The hollow column of a palletizer is open at the top, and the pleated cover on its front needs something to hang from there. One piece should do both.

Datum: the column's axis at its top face; x points to the front.
- The column is a steel box, 250 mm in x by 450 mm in y, with 8 mm walls.
- The cover's end frame is 480 mm wide. Its flange lies against a vertical face at x = 212, from z = 0 to 16.5.
- Three M5 screws hold the flange, at y = 0 and ±160, z = 7.5.
- The cover must come off for service; the cap need not.
- No more than 30 mm may be added to the column's height.
- Dusty air, 60 a year.

I use one flat plate, 372 x 480 mm, welded on top of the box. It runs forward to x = 212, where its front edge is the face that the cover's flange needs. At 20 mm thick that edge backs the whole flange, and it leaves room for M5 threads 11 mm deep. Thin sheet would need a folded lip and weld nuts for the same job.

At the sides the plate stands 15 mm outside the column and at the back 35 mm, so the welder has a ledge for a fillet all round. The seam keeps dust out and closes the end of the box, which helps it against twisting.

It is laser cut from S235 with 5 mm corners. The three edge holes are drilled and tapped, and it is painted.

CAD program (FreeCAD, mm):

```python
"""Column cap."""

import FreeCAD as App
import Part
from FreeCAD import Vector

X = Vector(1, 0, 0)
PITCH = {4: 0.7, 5: 0.8, 6: 1, 8: 1.25, 10: 1.5, 12: 1.75, 16: 2, 20: 2.5}
GUIDE_35_TOP = 48
PAD_T = 20
SKIM = 1
PLATE_T = 20
COLUMN_D = 250
FRONT = COLUMN_D / 2
COLUMN_RAIL_X = FRONT + PAD_T
SLIDE_X = COLUMN_RAIL_X + GUIDE_35_TOP - SKIM
FACE_X = SLIDE_X + PLATE_T  # the cap's front edge, where the cover's flange lies
CAP_BACK, COVER_HALF = -160, 240
FRAME_SCREW_IN = 7.5
FRAME_SCREWS = (-160, 0, 160)


def pilot_hole(screw, depth):
    """The drill that goes ahead of the tap, and how deep its full diameter runs in a blind hole."""
    return round(screw - PITCH[screw] + 0.01, 1), depth + 2 * PITCH[screw]


def edge_holes(points, along):
    """Blind M5 threads in the edge of a plate."""
    screw, thread = 5, 11
    d, depth = pilot_hole(screw, thread)
    holes = []
    for point in points:
        holes.append(Part.makeCylinder(screw / 2, thread, point, along))
        holes.append(Part.makeCylinder(d / 2, depth, point, along))
        holes.append(Part.makeCone(d / 2, 0, 0.3 * d, point + along * depth, along))
    return holes


CAP_HOLES = edge_holes([Vector(FACE_X, y, FRAME_SCREW_IN) for y in FRAME_SCREWS], X * -1)

cap = Part.makeBox(FACE_X - CAP_BACK, 2 * COVER_HALF, PLATE_T, Vector(CAP_BACK, -COVER_HALF, 0))
corners = [e for e in cap.Edges if e.BoundBox.ZLength > PLATE_T / 2]
cap = cap.makeFillet(5, corners)
for hole in CAP_HOLES:
    cap = cap.cut(hole)

result = cap.removeSplitter()
Part.show(result)
```
